Side plate at the end of a breaker's stick; a pair carries the tube-shaped boss in which the hammer's pin turns.
- Datum: the pin's axis, with x along the stick.
- The stick is a 200 mm square hollow section that ends 115 mm before the pin. Its middle lies 25 mm forward of the pin's axis. One plate goes on each side of it.
- The boss is 130 mm across and 250 long, and passes through both plates. Over the plates' outer faces there is room for 240 mm.
- The second plate is hung on the boss while the stick is put together.
- Pin load up to 175 kN in any direction, with hammering.
- Yearly need: 80.

The boss stands only 5 mm out of each plate, too little for a full fillet. So the hole is bevelled 8 mm deep on both faces and the weld goes right through the 20 mm plate.

The hole is 131.5 mm, loose enough to hang the plate on the boss. Its centre is 0.75 mm low, so the top of the hole rests on the boss when the pin's height is right.

The plate laps the tube by 118 mm and narrows away from the 85 mm radius round the pin. Where the tube ends it is about 161 mm deep. Half of 175 kN, wholly crosswise at 115 mm, gives about 117 N/mm² there, a third of what S355 yields at. Laser cutting and bevelling are all it needs before welding.

The model, in FreeCAD:

```python
"""Nose plate. The origin is the hinge at the stick's other end: the hammer pin's axis is at x = 1325, y = 0, and y points forward."""

import math
import FreeCAD as App
import Part
from FreeCAD import Vector

STICK_L = 1325
NOSE = (STICK_L, 0)
BOSS_PLAY = 1.5
STICK_OFFSET = 25  # the stick's box lies this far in front of its pins
SIDE_T = 20
BOSS_D = 130
BOSS_BEVEL = 8  # on both faces of the stick's plates, so that its short bosses are welded right through; the welds fill them


def outline(*corners):
    """A plate's outline, anticlockwise: each (x, y, r) is an arc about that point."""
    circles = [(Vector(x, y, 0), r) for x, y, r in corners]
    sides = []
    for (a, ra), (b, rb) in zip(circles, circles[1:] + circles[:1]):
        way = math.atan2(b.y - a.y, b.x - a.x) + math.asin((ra - rb) / (b - a).Length)
        out = Vector(math.sin(way), -math.cos(way), 0)
        sides.append((a + out * ra, b + out * rb, way))
    edges = []
    for (start, end, way), (following, _, next_way), (centre, r) in zip(
        sides, sides[1:] + sides[:1], circles[1:] + circles[:1]
    ):
        edges.append(Part.LineSegment(start, end).toShape())
        middle = way + (next_way - way) % (2 * math.pi) / 2
        on_arc = centre + Vector(math.sin(middle), -math.cos(middle), 0) * r
        edges.append(Part.Arc(end, on_arc, following).toShape())
    return Part.Face(Part.Wire(edges))


def pin_bore(shape, at, d, t, bevel):
    """A bore through a plate, bevelled on both faces."""
    x, y = at
    shape = shape.cut(Part.makeCylinder(d / 2, t, Vector(x, y, 0)))
    shape = shape.cut(Part.makeCone(d / 2 + bevel, d / 2, bevel, Vector(x, y, 0)))
    return shape.cut(Part.makeCone(d / 2, d / 2 + bevel, bevel, Vector(x, y, t - bevel)))


def boss_centre(at):
    return at[0], at[1] - BOSS_PLAY / 2


plate = outline(
    (1110, STICK_OFFSET - 50, 18),
    (*NOSE, 85),
    (1215, STICK_OFFSET + 55, 18),
    (1110, STICK_OFFSET + 50, 18),
).extrude(Vector(0, 0, SIDE_T))
plate = pin_bore(plate, boss_centre(NOSE), BOSS_D + BOSS_PLAY, SIDE_T, BOSS_BEVEL)

result = plate
Part.show(result)
```
